- Upright member across a robot's base. It ties floor to top plate and carries the wheel suspension. One design serves both ends, turned round.
- Datum: x from mid-length toward the near end, y from the centreline, z from the ground.
- Floor top z = 30; top plate underside z = 151; side skins' inner faces y = ±292.
- Inboard face x = 140. At one end it takes pivot blocks (M6 at y ±192.5 and ±244.5, z 45), at the other spring brackets (tapped M5 at y ±209.5 and ±227.5, z 106).
- Side skins: M4 at (x, z) = (156, 82), (192, 140), (207, 51). Their lower edge rises from z 30 at x 175 to z 50 at x 156; nothing may show below it.
- Top: M5 at (158, ±120), M4 at (158, ±70).
- Cables cross at z 118, near y ±172 and between y ±105.
- Loads: 290 N lengthwise per block, 350 N upward per bracket.
- Dry indoor use; 300 a year.

The piece has to offer a face in three directions: inboard, sideways and up. One 3 mm S235 sheet, laser-cut and bent, gives all three. The side flanges run 76 mm outward and catch all three skin screws. The top flange is 32 mm deep and has a 4 mm relief slot at each end, so the bends don't tear into each other.

Three millimetres hold too few turns of thread, so the M4, M5 and M6 points are holes for pressed-in nuts (5.4, 6.4 and 8.7 mm). The bracket screws get plain 5.5 mm holes. Since one design serves both ends, every piece has both suspension patterns.

Cables pass through two windows of 52 x 30 mm and one of 224 x 30, with 10 mm corners. Left square, as the laser cuts them, their edges can chafe the cables, so they are broken by 0.3 mm on both faces before the sheet is bent. A notch at the foot of each side flange follows the skin's rising edge. The lower edge is welded to the floor.

CAD program (CadQuery, mm):

```python
"""Cross member."""

import cadquery as cq


def grid(us, vs):
    return [(u, v) for u in us for v in vs]


def both(half, middle=0):
    return middle - half, middle + half


HALF_WIDTH = 296
PLATE = 3
PANEL = 2
EDGE_BREAK = 0.3  # brushed onto the cable windows' edges before bending
CLEARANCE = 27
FLOOR_Z = CLEARANCE + PLATE
FRAME_Z = 151
COVER_SCREWS = [(156, 82), (192, 140), (207, 51)]
PANEL_Y = HALF_WIDTH - 2 * PANEL
CROSS_X = 140
WINDOW_Y, WINDOW_Z = 172, 118  # cable windows
SWING_Y = 218.5
PIVOT_Z = 45  # low, so that driving and braking change the tyre's load by only 0.4 of their force
PIVOT_SCREWS, BRACKET_SCREWS = grid(both(26), [0]), grid(both(9), [106])
HATCH_SCREWS = grid(both(158), both(70))
RAIL_Y = 120
RAIL_BOLTS = (-158, 0, 158)

CLINCH = {4: (5.4, 7.9, 2), 5: (6.4, 8.7, 2), 6: (8.7, 11, 4)}  # hole, body, height


def shifted(spots, by):
    return [(u + by[0], v + by[1]) for u, v in spots]


def block(x0, x1, half_width, z0, z1):
    return cq.Workplane("XY", origin=(x0, 0, z0)).box(
        x1 - x0, 2 * half_width, z1 - z0, centered=(False, True, False)
    )


PIVOT_NUTS = [nut for y in both(SWING_Y) for nut in shifted(PIVOT_SCREWS, (y, PIVOT_Z))]

web = cq.Workplane("YZ", origin=(CROSS_X, 0, 0))
top = cq.Workplane("XY", origin=(0, 0, FRAME_Z - PLATE))

# web and side flanges
p = (
    block(CROSS_X, 216, PANEL_Y, FLOOR_Z, FRAME_Z - 4)
    .edges("|Z and <X").fillet(2 * PLATE)
    .cut(
        block(CROSS_X + PLATE, 220, PANEL_Y - PLATE, FLOOR_Z, FRAME_Z - 4)
        .edges("|Z and <X").fillet(PLATE)
    )
)
p = p.cut(web.center(0, FRAME_Z).rect(2 * 274, 18).extrude(PLATE).edges("|X").fillet(1.5))  # bend reliefs

# top flange
flange = (
    block(CROSS_X, 172, 270, FRAME_Z - 12, FRAME_Z)
    .edges("|Y and <X and >Z").fillet(2 * PLATE)
    .cut(
        block(CROSS_X + PLATE, 176, 270, FRAME_Z - 12, FRAME_Z - PLATE)
        .edges("|Y and <X and >Z").fillet(PLATE)
    )
)
p = p.union(flange)

for y, half in ((-WINDOW_Y, 26), (0, 112), (WINDOW_Y, 26)):
    p = p.cut(web.center(y, WINDOW_Z).rect(2 * half, 30).extrude(PLATE).edges("|X").fillet(10))
p = (
    p.edges("not |X")
    .filter(lambda e: WINDOW_Z - 16 < e.Center().z < WINDOW_Z + 16)
    .chamfer(EDGE_BREAK)  # the windows' edges on both faces
)

for s in (-1, 1):  # clear of the side panel's notch
    p = p.cut(
        cq.Workplane("XZ", origin=(0, s * 278, 0))
        .polyline([(130, 20), (177, 20), (177, 31), (157, 52), (130, 52)])
        .close()
        .extrude(-s * (HALF_WIDTH - 278))
    )

p = p.cut(cq.Workplane("XZ").pushPoints(COVER_SCREWS).circle(CLINCH[4][0] / 2).extrude(HALF_WIDTH, both=True))
p = p.cut(top.pushPoints(grid(RAIL_BOLTS[2:], both(RAIL_Y))).circle(CLINCH[5][0] / 2).extrude(PLATE))
p = p.cut(top.pushPoints(HATCH_SCREWS[2:]).circle(CLINCH[4][0] / 2).extrude(PLATE))
p = p.cut(web.pushPoints(PIVOT_NUTS).circle(CLINCH[6][0] / 2).extrude(PLATE))
for y in both(SWING_Y):
    p = p.cut(web.pushPoints(shifted(BRACKET_SCREWS, (y, 0))).circle(5.5 / 2).extrude(PLATE))

result = p
```
